- Where two tubes of a drone's frame cross, this piece lies between them, spaces them and stops them rocking.
- Both tubes are 80 mm in diameter. Datum: the midpoint between their axes, which are 88 mm apart in height.
- The upper tube runs along x. Seen from above, the lower one is turned 77.8° anticlockwise from it.
- The lower tube has a 6 mm hole in its crown, on the crossing's centre line, to locate the piece.
- Sheet straps around both tubes pull them together with up to 10 kN. They leave a clear round of 100 mm diameter.
- It sits outdoors, in vibration and damp.
- 40 a year are needed.

Two round seats at an odd angle on opposite faces would take two set-ups on a mill. At 40 a year I print the piece from PA12 powder, where the angle costs nothing.

The body is a 64 mm round, 32 mm high, well inside the straps. The tubes come within 8 mm of each other, so that is its thickness in the middle. Its rim rises round each tube over about 90° of the circumference, which keeps both from rocking. Each seat has about 3,000 mm² of projected area, so 10 kN presses with 3.3 MPa, little for PA12.

A 5.6 mm peg reaches 4 mm into the lower tube's hole. Its 0.4 mm of play allows for printing tolerance, and a 0.8 mm chamfer helps it find the hole. The peg only locates; the straps do the holding. The black dye is for looks.

The part in build123d (millimetres):

```python
"""Cross saddle right."""

from build123d import *

TOE = 12.2  # degrees by which the tubes cross off square
CROSS_RISE = 88  # upper tube's axis above the lower one's
ARM_D = 80
SADDLE_D, SADDLE_H = 64, 32
SADDLE_PEG_D, SADDLE_PEG_L, SADDLE_PEG_PLAY = 6, 4, 0.4  # in the top of the lower tube
HIGH = (Align.CENTER, Align.CENTER, Align.MAX)
hand = 1

with BuildPart() as saddle:
    Cylinder(SADDLE_D / 2, SADDLE_H)
    for z, turn in ((CROSS_RISE / 2, 0), (-CROSS_RISE / 2, 90 - hand * TOE)):
        with Locations(Pos(0, 0, z) * Rot(0, 0, turn) * Rot(0, 90, 0)):
            Cylinder(ARM_D / 2, 2 * SADDLE_D, mode=Mode.SUBTRACT)
    Cylinder((SADDLE_PEG_D - SADDLE_PEG_PLAY) / 2, (CROSS_RISE - ARM_D) / 2 + SADDLE_PEG_L, align=HIGH)
    chamfer(saddle.edges().filter_by(GeomType.CIRCLE).filter_by(lambda e: e.radius < SADDLE_PEG_D and e.is_closed), 0.8)

result = saddle.part
```
